A round robot vacuum of about 3.2 kg needs a front bumper that meets furniture at 0.28 m/s, slides back 4 mm and swings 1.4° either way. Heights are from the floor, radii from the robot's centre, angles from its nose. Behind it stand a wall that narrows from 166 mm radius at its foot to 165.4 mm at the deck, the deck at 77.5 mm and a raised disc of 159.4 mm radius up to 80 mm; the fixed flanks begin 16.5 mm behind the centre. The wall is notched from below behind each pane, and behind each screw of the bumper at least 19 mm wide, up to a height of 35 mm. A sliding strip is fixed underneath by six 2.2 mm screws at ±15°, ±42° and ±72°, radius 169, seats at 26 mm. Infrared sensors look out through panes bonded inside: 43 x 20 mm at 0°, height 56.5, and 20 x 38 mm at ±78.4°, height 48.5. A soft strip 4.6 mm high is glued outside at 33.5 mm, over ±68°. Everything must stay within 180 mm radius. 100,000 a year.

The blow is small: ½ × 3.2 × 0.28² = 0.13 J. A 2 mm ABS wall suits it, injection moulded at this volume.

The wall starts at 175 mm radius and leans in 3°, which also frees it from the mould. At the deck's edge it is 4.0 mm clear of the wall behind, which just allows the stroke. The top lip ends at 163.8 mm radius, so 0.4 mm remains to the disc when the bumper is fully in. Its ends stop 8 mm behind the centre, 8.5 mm short of the flanks, which leaves room for the slide or the swing.

A rib 1.5 mm proud, with a 6 mm flat, carries the soft strip. The window openings are 38 x 15 and 15 x 33 mm, smaller than their panes, so a bonding edge remains. Their outer edges are bevelled at 45° to keep the wall out of the sensors' view. Six bosses merge into the wall. Rib and windows need outside slides in the mould; the bosses need one inside.

The model, in FreeCAD:

```python
"""Bumper."""

import math
import FreeCAD as App
import Part
from FreeCAD import Vector

WALL = 2
DEEP_DRAFT = 0.6  # on tall walls
SMALL_PILOT = 1.75
SMALL_BOSS = 4.6
SIDES = (-1, 1)  # left, right
HULL_R, HULL_Z, HULL_LEAN = 175, 22, 3  # the wall's radius at its lower edge, and how it leans in
BEVEL_Z, BEVEL_R, TOP_Z = 75.5, 170.7, 80
BUMPER_END_X = 8
BUMPER_LIP_R = 163.8
RIB_Z, RIB_SPAN, RIB_PROUD = 33.5, 67.5, 1.5
FRONT_WINDOW = (0, 56.5, 38, 15)  # angle, height, width, tallness
SIDE_WINDOWS = [(s * 78.4, 48.5, 15, 33) for s in SIDES]
STRIP_SCREWS, STRIP_SCREW_R, STRIP_SEAT_Z = (-72, -42, -15, 15, 42, 72), 169, 26

ORIGIN = Vector(0, 0, 0)
X, Y, Z = Vector(1, 0, 0), Vector(0, 1, 0), Vector(0, 0, 1)


def tan(angle):
    return math.tan(math.radians(angle))


def polygon(points, y=0):
    """A closed outline of (x, z), upright at that y."""
    corners = [Vector(x, y, z) for x, z in points]
    return Part.Face(Part.makePolygon(corners + corners[:1]))


def slot(length, r0, r1, height):
    """An upright slot, long along y, whose end radius goes from r0 at its foot to r1 at its top. The length is between the end centres."""
    middle = polygon([(-r0, 0), (r0, 0), (r1, height), (-r1, height)], -length / 2).extrude(Vector(0, length, 0))
    end = polygon([(0, 0), (r0, 0), (r1, height), (0, height)]).revolve(ORIGIN, Z, 180)
    end = end.translated(Vector(0, length / 2, 0))
    return middle.multiFuse([end, end.rotated(ORIGIN, Z, 180)]).removeSplitter()


def turned(points):
    """An outline of (radius, height) revolved about an upright axis."""
    return polygon(points).revolve(ORIGIN, Z, 360)


def hull_r(z):
    return HULL_R - (z - HULL_Z) * tan(HULL_LEAN)


def hull(inset=0):
    """The cone of the robot's wall, or one that far inside it."""
    return Part.makeCone(hull_r(0) - inset, hull_r(100) - inset, 100)


def turn(axis, angle):
    return App.Placement(ORIGIN, App.Rotation(axis, angle))


def toward(angle):
    """Turns what is drawn along +x to that angle from the nose."""
    return turn(Z, 180 - angle)


def on_wall(z):
    return App.Placement(Vector(hull_r(z), 0, z), App.Rotation(Y, -HULL_LEAN))


def placed(shape, placement):
    return shape.transformed(placement.toMatrix())


def wall_rib(section, z, angle, span):
    """A band bent round the wall, with round ends. section: (height over the wall, half width) from the inside out; angle counts from the tail."""
    whole = polygon(section + [(h, -w) for h, w in section[::-1]])
    band = placed(whole, turn(Z, angle - span) * on_wall(z)).revolve(ORIGIN, Z, 2 * span)
    half = polygon([(section[0][0], 0), *section, (section[-1][0], 0)]).revolve(ORIGIN, -X, 180)
    ends = [placed(half, turn(Z, angle + s * span) * on_wall(z) * turn(X, 90 - s * 90)) for s in SIDES]
    return band.multiFuse(ends).removeSplitter()


BUMPER_INSIDE = [(BUMPER_LIP_R, TOP_Z - WALL + 0.3), (BEVEL_R - 1.4, TOP_Z - WALL), (hull_r(BEVEL_Z) - WALL, BEVEL_Z), (HULL_R - WALL, HULL_Z)]

bumper = turned([(HULL_R, HULL_Z), (hull_r(BEVEL_Z), BEVEL_Z), (BEVEL_R, TOP_Z), (BUMPER_LIP_R, TOP_Z), *BUMPER_INSIDE])
end_top_x = BUMPER_END_X - (TOP_Z - HULL_Z) * tan(DEEP_DRAFT)
front = polygon([(-200, HULL_Z), (BUMPER_END_X, HULL_Z), (end_top_x, TOP_Z), (-200, TOP_Z)], -200).extrude(Vector(0, 400, 0))
bumper = bumper.common(front)
bumper = bumper.fuse(wall_rib([(-0.5, 7.5), (RIB_PROUD, 3)], RIB_Z, 180, RIB_SPAN)).removeSplitter()

for angle, z, w, h in (FRONT_WINDOW, *SIDE_WINDOWS):
    length, r = abs(w - h), min(w, h) / 2
    lie = App.Rotation(Y, 90) * App.Rotation(Z, 90 if h > w else 0)
    window = slot(length, r, r, 20)
    bumper = bumper.cut(placed(window, toward(angle) * App.Placement(Vector(160, 0, z), lie)))
    bevel = slot(length, r - 2.5, r - 2.5 + 6.4, 6.4)
    bevel = placed(bevel, toward(angle) * App.Placement(Vector(hull_r(z) - 4.4, 0, z), lie))
    bumper = bumper.cut(bevel.cut(hull(1.5)))

# bosses for the retaining strip
boss = slot(2.2, SMALL_BOSS / 2, SMALL_BOSS / 2 + 7 * tan(DEEP_DRAFT), 7)
boss = placed(boss, App.Placement(Vector(STRIP_SCREW_R + 1.1, 0, STRIP_SEAT_Z), App.Rotation(Z, 90)))
bumper = bumper.multiFuse([placed(boss, toward(angle)) for angle in STRIP_SCREWS]).removeSplitter()
pilot = Part.makeCylinder(SMALL_PILOT / 2, 5.8, Vector(STRIP_SCREW_R, 0, STRIP_SEAT_Z))
for angle in STRIP_SCREWS:
    bumper = bumper.cut(placed(pilot, toward(angle)))

result = bumper.removeSplitter()
Part.show(result)
```
